- Carries and cools six thyristors of a voltage stabiliser: 70 W, fan air rising along y, 40 °C room. It is live.
- Datum: the tops of four insulating posts at (±49.5, ±44), z = 0, forward positive. The earthed back plate is at z = -42.
- Thyristors: TO-247, M3 hole at z = 20.5, body up to z = 35.3. Three back onto plane y = 7 at x = -37.3, -7.3 and 22.7; three onto y = -7, each 5.45 further left.
- A 12 mm copper bar lies at z = 35.5, with M4 screws at x = -48, -18, 12 and M5 at 48.
- M3 seats at z = 8: board spacers (9, ±38.5), sensors (44, ±27.5).
- Behind: earthed screw heads at (±49.5, ±30) reach z = -35.9. A 12.2 mm cable bundle lies on the back plate along x = 23.
- A second live sink is centred 124 mm beside it.
- Keep 5.5 mm from all three.
- 6,000 a year.

Casting joins pins, plate and thyristor rib without a joint in the heat path, and 6,000 a year carries a permanent die. An extrusion would need its fins sawn across to form pins. A356 fills them well; they taper at 2° from 5.5 mm so that they draw.

The plate is 114 x 100 x 6 mm, which leaves 10 mm to the next sink. Its 86 pins add about 330 cm² (68 x π x 4.5 x 29 + 18 x π x 4.8 x 20 mm²). At 29 mm long they end 6.9 mm from the earthed screw heads. Two columns are only 20 mm long: full pins would come within 1.5 mm of the cable bundle, these keep more than the 5.5 mm.

The rib is milled to 14 mm wide and 35.5 mm high, so each thyristor's whole back has flat metal behind it and the bar has a true seat. Below z = 9.5 its wider cast foot remains. Bosses are milled at z = 8, and the spacer and sensor threads come out between pins. Half-round ridges enlarge the front face.

The part in build123d (millimetres):

```python
"""Heat sink. z = 0 is the back of the plate; the pins point to -z and the rib, which carries the thyristors, to +z."""

from math import radians, tan
from build123d import *

SINK_L = 114
SINK_H = 100
SINK_T = 6
SINK_R = 3
PIN_D, PIN_L, PIN_FILLET, PIN_PITCH, PINS = 5.5, 29, 1.5, 11, (10, 9)
LANE_X, LANE_PIN_L = 2 * PIN_PITCH, 20  # two columns of short pins leave the neutral a lane along the back plate
CAST_DRAFT, CAST_STOCK, SINK_GATE = 2, 1.2, 14
RIB_W, RIB_TOP, RIB_ROOT_W, RIB_ROOT, RIB_FILLET = 14, 35.5, 18.5, 9.5, 3
RIDGE_R, RIDGE_PITCH, RIDGE_FIRST, RIDGE_INSET, RIDGES = 1.2, 3.5, 15, 1.5, 10
SINK_BOSS_D, SINK_BOSS, SINK_HOLE = 10.5, 8, 4.8
SINK_CORNERS = [(i * (PINS[0] - 1) * PIN_PITCH / 2, j * (PINS[1] - 1) * PIN_PITCH / 2) for i in (-1, 1) for j in (-1, 1)]
SINK_SPACERS = [(9, j * 3.5 * PIN_PITCH) for j in (-1, 1)]
SINK_SENSORS = [(4 * PIN_PITCH, j * 2.5 * PIN_PITCH) for j in (-1, 1)]
PAIRS, SINK_LUG = (-40, -10, 20), 48
LEAD_PITCH = 5.45
THYRISTOR_AT = 20.5
BUSH_X = -8
PITCH, THREAD_L = {3: 0.5, 4: 0.7, 5: 0.8, 8: 1.25}, {3: 8, 4: 10, 5: 11}  # ISO 261 coarse; length of blind threads
MOULD_DRAFT = 1
ON_Z = (Align.CENTER, Align.CENTER, Align.MIN)


def grid(pitch, count, centre=(0, 0)):
    return [(centre[0] + (i - (count[0] - 1) / 2) * pitch[0], centre[1] + (j - (count[1] - 1) / 2) * pitch[1])
            for i in range(count[0]) for j in range(count[1])]


PADDED_SEAT = Pos(LEAD_PITCH / 2, RIB_W / 2, THYRISTOR_AT) * Rot(-90, 0, 0)
BARE_SEAT = Rot(0, 0, 180) * PADDED_SEAT
FLANK_HOLES = [Pos(x, 0, 0) * seat for x in PAIRS for seat in (PADDED_SEAT, BARE_SEAT)]
RIB_SCREWS = [x + BUSH_X for x in PAIRS]


def outline(corners):
    """A face through corners (u, v) or (u, v, radius)."""
    turning = sum(a[0] * b[1] - b[0] * a[1] for a, b in zip(corners, corners[1:] + corners[:1]))
    with BuildSketch() as sketch:
        Polygon(*[c[:2] for c in (corners if turning > 0 else corners[::-1])], align=None)
        for c in corners:
            if len(c) > 2 and c[2]:
                fillet(sketch.vertices().sort_by_distance((c[0], c[1], 0))[0], c[2])
    return sketch.sketch


def both_sides(half):
    """A line from left to right, from its right half."""
    return [(-p[0], *p[1:]) for p in half[::-1]] + half


def lean(height, draft=MOULD_DRAFT):
    """How far a drafted wall of this height leans."""
    return height * tan(radians(draft))


def drill_point(d, angle=140):
    return d / 2 / tan(radians(angle / 2))


def pilot_depth(d):
    """How deep the point of the tap drill goes under a blind thread."""
    return THREAD_L[d] + 3 * PITCH[d] + drill_point(d - PITCH[d])


def blind_thread(d):
    """A tapped hole below z = 0, with the run-out of its tap drill."""
    core, deep, floor = (d - PITCH[d]) / 2, THREAD_L[d], THREAD_L[d] + 3 * PITCH[d]
    with BuildPart() as hole:
        revolve(Plane.XZ * outline([(0, 0), (d / 2, 0), (d / 2, -deep), (core, -deep), (core, -floor), (0, -pilot_depth(d))]))
    return hole.part


def gate_section():
    """Where a riser feeds each end of the rib; its stub is milled flat."""
    return Plane.YZ * outline(both_sides([(SINK_GATE / 2 - lean(SINK_GATE, CAST_DRAFT), SINK_GATE), (SINK_GATE / 2, 0)]))


def pin_length(x):
    return LANE_PIN_L if abs(x - LANE_X) < PIN_PITCH else PIN_L


def sink_pin(length):
    root = PIN_D / 2 + PIN_FILLET
    with BuildPart() as pin:
        revolve(Plane.XZ * outline([(0, 1), (root, 1), (root, 0), (PIN_D / 2, 0, PIN_FILLET), (PIN_D / 2 - lean(length, CAST_DRAFT), -length), (0, -length)]))
    return pin.part


def sink_casting():
    """The heat sink as cast, with stock on its rib and bosses."""
    top = RIB_TOP + CAST_STOCK
    toe, end = RIB_ROOT_W / 2 + RIB_FILLET + 0.5, SINK_L / 2
    with BuildPart() as rib:
        section = both_sides([(RIB_ROOT_W / 2 - lean(top - SINK_T, CAST_DRAFT), top), (RIB_ROOT_W / 2, SINK_T, RIB_FILLET), (toe, SINK_T), (toe, 0)])
        extrude(Plane.YZ * outline(section), end, both=True)
        extrude(Plane.XZ * outline(both_sides([(end - lean(top, CAST_DRAFT), top), (end, 0)])), toe, both=True, mode=Mode.INTERSECT)
        extrude(gate_section(), end, both=True)
    pins = {length: sink_pin(length) for length in (PIN_L, LANE_PIN_L)}
    boss_h = SINK_BOSS + CAST_STOCK - SINK_T
    with BuildPart() as sink:
        with BuildSketch():
            RectangleRounded(SINK_L, SINK_H, SINK_R)
        extrude(amount=SINK_T, taper=CAST_DRAFT)
        add(rib.part)
        with BuildSketch(Plane.YZ):
            with Locations(*[(s * (RIDGE_FIRST + k * RIDGE_PITCH), SINK_T) for s in (-1, 1) for k in range(RIDGES)]):
                Circle(RIDGE_R)
        extrude(amount=SINK_L / 2 - RIDGE_INSET, both=True)
        with Locations(*[(x, y, SINK_T) for x, y in SINK_CORNERS + SINK_SPACERS + SINK_SENSORS]):
            Cone(SINK_BOSS_D / 2, SINK_BOSS_D / 2 - lean(boss_h, 2 * CAST_DRAFT), boss_h, align=ON_Z)
        add([Pos(x, y) * pins[pin_length(x)] for x, y in grid((PIN_PITCH, PIN_PITCH), PINS) if (x, y) not in SINK_CORNERS])
    return sink.part


m3, m4, m5 = blind_thread(3), blind_thread(4), blind_thread(5)
with BuildPart() as sink:
    add(sink_casting())
    with Locations((0, 0, RIB_TOP), *[(0, s * RIB_W, RIB_ROOT) for s in (-1, 1)]):
        Box(SINK_L, RIB_W, RIB_TOP, align=ON_Z, mode=Mode.SUBTRACT)  # milled seats of the bar and the thyristors
    with Locations(*[(x, y, SINK_BOSS) for x, y in SINK_CORNERS]):
        CounterBoreHole(SINK_HOLE / 2, SINK_BOSS_D / 2, 0, 2 * SINK_BOSS)
    with Locations(*[(x, y, SINK_BOSS) for x, y in SINK_SPACERS + SINK_SENSORS]):
        CounterBoreHole(3 / 2, SINK_BOSS_D / 2, 0, 2 * SINK_BOSS)
    with Locations(*FLANK_HOLES):
        add(m3, mode=Mode.SUBTRACT)
    with Locations(*[(x, 0, RIB_TOP) for x in RIB_SCREWS]):
        add(m4, mode=Mode.SUBTRACT)
    with Locations((SINK_LUG, 0, RIB_TOP)):
        add(m5, mode=Mode.SUBTRACT)

result = sink.part
```
